- Closes the back of a robot's elbow, over a motor and plugs, and carries the gripper's connections.
- Datum: the elbow axis and the arm's midplane; x across, y to the rear, z up.
- Housing rim at y 62: x −50 to 76, z 15 to 103, corner radii 12. M4 threads at x −41 and 67, z 24 and 94. A gasket takes 0.4 mm.
- Motor axis at x 44.5, z 60. Its 40 mm square body ends at y 77, and a 34 mm round encoder at y 95.
- To be fitted, reachable from behind: an M12 socket and an M10 air union, with room for their leads to bend.
- In the side at x −50: an M5 blanking screw, 5 mm long, at y 72, z 68.
- Room: the shoulder drum passes 185 mm from the elbow axis.
- Knocks from hands and work; dust and oil mist.
- Make 200 a year.

The encoder reaches 33 mm beyond the rim, but only in the middle of the height. A cover of full depth all over would be bulky, so this one has two steps: a body over the whole rim to y 86, and a cap of 116 × 55 mm to y 115. Its farthest corner is √(115² + 87²) = 144 mm from the elbow axis, well inside 185.

The cap leaves 16 mm behind the encoder. Beside the motor, its rear wall has a 12 mm hole for the socket and a 10 mm one for the air union, with the depth behind them for bends.

Sand-cast A356 stands knocks and needs only a pattern. The wall is 3.8 mm, with 2° of draft on the body and 1° on the cap.

Solid corners carry the screws. Their inner faces run about 20 mm deep, and without draft would tear the sand as the pattern is drawn. So they have 2° as well, which thickens each corner by 0.7 mm at its root. Counterbores of 8 mm sink the M4 heads to y 70, so short screws do. The side has one more hole, tapped M5; the blanking screw, set in sealant, shuts it against dust and mist.

The part in build123d (millimetres):

```python
"""Elbow cover."""

import functools
import math
from build123d import *

ELBOW_OFFSET = 60
DRAFT, COVER_WALL = 1, 3.8
CLEAR = {3: 3.4, 4: 4.5, 5: 5.5, 6: 6.6, 8: 8.5, 12: 13.5}
GASKET_GAP = 0.4
PLUG_D = 5
HEAD_NEAR = -50
HEAD_FAR = 76
HEAD_LOW = 15
HEAD_TOP = 103
HEAD_SEAM = 62
HEAD_R = 12
HEAD_BACK, CAP_BACK, CAP_NEAR, CAP_FAR, CAP_LOW, CAP_TOP = 86, 115, -45, 71, 32, 87
HEAD_SCREWS = [(x, z) for x in (HEAD_NEAR + 9, HEAD_FAR - 9) for z in (HEAD_LOW + 9, HEAD_TOP - 9)]
USER_SOCKET, USER_AIR = (-27, 49), (-8, 70)
COVER_PLUG = (72, 68)
AGAINST_X = Rot(0, -90, 0)
FORWARD = Rot(90, 0, 0)
BACKWARD = Rot(-90, 0, 0)
TOP = (Align.CENTER, Align.CENTER, Align.MAX)


def on_end(points, y, way):
    """Places at (x, z) on a face that looks along way y."""
    return [Pos(x, y, z) * (BACKWARD if way > 0 else FORWARD) for x, z in points]


def holes(places, d, depth):
    with Locations(*places):
        Cylinder(d / 2, depth, align=TOP, mode=Mode.SUBTRACT)


def anticlockwise(points):
    area = sum(a[0] * b[1] - b[0] * a[1] for a, b in zip(points, [*points[1:], points[0]]))
    return list(points) if area > 0 else list(points)[::-1]


def outline(plane, points, radius=0):
    with BuildSketch(plane, mode=Mode.PRIVATE) as sketch:
        Polygon(*anticlockwise(points), align=None)
        if radius:
            fillet(sketch.vertices(), radius)
    return sketch.sketch


def panel(plane, x0, x1, y0, y1, radius):
    return outline(plane, [(x0, y0), (x1, y0), (x1, y1), (x0, y1)], radius)


def endwise(y):
    """The front view (x, z) at y; it looks forward."""
    return Plane.XZ.offset(-y)


COVER_PORT = Pos(HEAD_NEAR + 0.3, *COVER_PLUG) * AGAINST_X


def head_outline(y, inset=0):
    return panel(endwise(y), HEAD_NEAR + inset, HEAD_FAR - inset, HEAD_LOW + inset, HEAD_TOP - inset, HEAD_R - inset)


def corner_lugs(y, d):
    with BuildSketch(endwise(y), mode=Mode.PRIVATE) as sketch:
        with Locations(*[(x + math.copysign(8, x), z + math.copysign(8, z - ELBOW_OFFSET)) for x, z in HEAD_SCREWS]):
            RectangleRounded(16 + d, 16 + d, d / 2)
    return sketch.sketch


def elbow_cover_body(wall):
    seam = HEAD_SEAM + GASKET_GAP
    with BuildPart(mode=Mode.PRIVATE) as body:
        extrude(head_outline(seam, wall), HEAD_BACK - wall - seam, dir=(0, 1, 0), taper=2)
        fillet(body.faces().sort_by(Axis.Y)[-1].edges(), 10 - wall)
        with BuildPart() as cap:
            extrude(panel(endwise(HEAD_BACK - 8 - wall), CAP_NEAR + wall, CAP_FAR - wall, CAP_LOW + wall, CAP_TOP - wall, 9 - wall), CAP_BACK - HEAD_BACK + 8, dir=(0, 1, 0), taper=DRAFT)
            fillet(cap.faces().sort_by(Axis.Y)[-1].edges(), 2 if wall else 4)
    return body.part


@functools.cache
def elbow_cover_hollow():
    with BuildPart() as hollow:
        add(elbow_cover_body(COVER_WALL))
        extrude(corner_lugs(HEAD_SEAM, 13), HEAD_BACK - HEAD_SEAM - 3, dir=(0, 1, 0), taper=-2, mode=Mode.SUBTRACT)  # thicker toward the root, so that the pattern draws
    return hollow.part


with BuildPart() as cover:
    add(elbow_cover_body(0))
    add(elbow_cover_hollow(), mode=Mode.SUBTRACT)
    holes(on_end(HEAD_SCREWS, HEAD_BACK, 1), 8, HEAD_BACK - HEAD_SEAM - 8)
    holes(on_end(HEAD_SCREWS, HEAD_BACK, 1), CLEAR[4], HEAD_BACK - HEAD_SEAM)
    holes(on_end([USER_SOCKET], CAP_BACK, 1), 12, 6)
    holes(on_end([USER_AIR], CAP_BACK, 1), 10, 6)
    holes([COVER_PORT * Pos(0, 0, 0.5)], PLUG_D, COVER_WALL + 2)

result = cover.part
```
